Between a robot's lower link and its forearm sits a crossed-roller bearing, and this part joins the bearing's inner ring to the forearm and shields the rollers. Take the bearing's axis and upper face as the datum. The inner ring has a 20 mm bore, is 41 mm across and has six M3 threads on a 28 mm circle. The outer ring, which stands still, is 70 mm across and level with it; the link's top lies 2 mm lower. The forearm's underside is 5 mm up, also with a 20 mm bore, and its screws pass down into the ring. A fixed 17 mm shaft runs through the middle. The joint carries 13 N m of tilt and up to 9.5 N m of torque, in cleanroom air. 600 a year.

All the load goes through a clamped stack of forearm, disc and inner ring, so the disc's two faces must be flat and parallel. I turn it from 6061-T6, 5 mm thick between them, drill six clearance holes and nickel-plate it.

The torque passes by friction: 9.5 N m at 14 mm radius and a friction of 0.15 needs 4.5 kN, or 0.75 kN a screw, which M3 screws can give.

The disc rests only on the inner ring, out to 20 mm radius. Beyond that its underside is relieved by 0.5 mm, so it never rubs the outer ring. At the edge a skirt, 75 mm across and 2 mm thick, reaches down round the outer ring. It leaves 0.5 mm beside the ring and 0.5 mm above the link, a labyrinth without a rubbing lip.

Short collars, 3 mm down and 2 mm up, centre the disc in the ring and the forearm on the disc. Their 18 mm bore clears the fixed shaft by 0.5 mm.

The model, in OpenSCAD:

```openscad
// Elbow disc. Stands on the roller ring's inner ring; its skirt reaches down round the outer ring, and makes a labyrinth with it and the link.

$fn = 180;
eps = 0.01;

CLEARANCE = 3.4;  // M3
FIT = 0.04;
LEAD = 0.5;
EDGE = 0.3;
LOWER_Z = 624;
LOWER_H = 39;
FORE_Z = 670;

// crossed-roller ring RU 42
ROLLER = [20, 70, 12];
ROLLER_Z = 29;
ROLLER_INNER_CIRCLE = 28;
LABYRINTH = 0.5;

DISC_H = FORE_Z - LOWER_Z - ROLLER_Z - ROLLER[2];
DISC_SKIRT = LOWER_H + LABYRINTH - ROLLER_Z - ROLLER[2];

pilot = (ROLLER[0] - FIT) / 2;
skirt = ROLLER[1] / 2 + LABYRINTH;

module circle_of(d, count, start = 0) {
    for (k = [0 : count - 1])
        rotate([0, 0, start + 360 * k / count])
            translate([d / 2, 0, 0])
                children();
}

module disc() {
    rotate_extrude()
        polygon([
            [9, -3],
            [pilot - EDGE, -3],
            [pilot, -3 + EDGE],
            [pilot, 0],
            [20, 0],
            [20, LABYRINTH],
            [skirt, LABYRINTH],
            [skirt, DISC_SKIRT],
            [skirt + 2 - EDGE, DISC_SKIRT],
            [skirt + 2, DISC_SKIRT + EDGE],
            [skirt + 2, DISC_H - LEAD],
            [skirt + 2 - LEAD, DISC_H],
            [pilot, DISC_H],
            [pilot, DISC_H + 2 - EDGE],
            [pilot - EDGE, DISC_H + 2],
            [9, DISC_H + 2]
        ]);
}

difference() {
    disc();
    circle_of(ROLLER_INNER_CIRCLE, 6, 30)
        translate([0, 0, -eps])
            cylinder(d = CLEARANCE, h = DISC_H + 2 * eps);
}
```
